- Two small motors lie across a robot's forearm. This part holds one of them and lets its belt be tensioned by 1.5 mm each way.
- Origin: the motor's axis, on the floor of a milled pocket; x runs along the belt.
- The floor has M4 threads at y = ±29 mm, 5 mm deep. The pocket is 73 mm wide across the belt.
- The floor has an opening for the motor, 44 mm wide across the belt; the motor's face is flush with the floor.
- Motor, behind the floor: 40 mm frame, up to 0.7 kg, pilot 30 mm across and 2.5 mm high, two M4 x 8 screws diagonally on 46 mm, through a 4 mm flange.
- Its pulley has a 16 mm hub that comes down to 3 mm above the floor.
- Belt pull about 90 N at peak, plus pretension.
- Dry and covered; 800 a year.

Everything lies on one plane, so a flat plate is enough: S235, 4 mm thick, laser-cut and zinc-plated. The motor's screws reach 4 mm past their flange, and in steel that gives an M4 thread nearly six turns.

The plate is 71 mm across the belt, 1 mm short of the pocket at each side, and 42 mm along it, just over the motor's frame.

Two slots at y = ±29 mm run along the belt, 4.5 mm wide and 7.5 mm long. One lies on each side of the belt, clear of its runs. With about 3 kN in each screw and a friction of 0.15, they hold 900 N, ten times the working pull.

The middle hole is 30.4 mm. It takes the pilot, and also the end of the pulley's hub, which dips 1 mm into it. I tap four M4 holes on the 46 mm circle, though the motor needs two, so that it can be fitted on either diagonal.

CAD program (CadQuery, mm):

```python
"""Wrist motor plate."""

import cadquery as cq

CLEAR = {4: 4.5}

# the motor's pilot, and the circle and size of its flange holes
PILOT = 30
HOLE_CIRCLE = 46
HOLE_D = 4

SMALL_PLATE = 4
WRIST_PLATE_SCREWS = [(0, -29), (0, 29)]

plate = (
    cq.Workplane("XY")
    .rect(42, 71)
    .extrude(SMALL_PLATE)
    .edges("|Z")
    .fillet(6)
)

pilot = cq.Workplane("XY").circle(PILOT / 2 + 0.2).extrude(SMALL_PLATE)

# Slots that let a motor move 1.5 each way to tension its belt.
slots = (
    cq.Workplane("XY")
    .pushPoints(WRIST_PLATE_SCREWS)
    .slot2D(2 * 1.5 + CLEAR[4], CLEAR[4])
    .extrude(SMALL_PLATE)
)

# motor threads
threads = (
    cq.Workplane("XY")
    .polarArray(HOLE_CIRCLE / 2, 45, 360, 4)
    .circle(HOLE_D / 2)
    .extrude(SMALL_PLATE)
)

result = plate.cut(pilot).cut(slots).cut(threads)
```
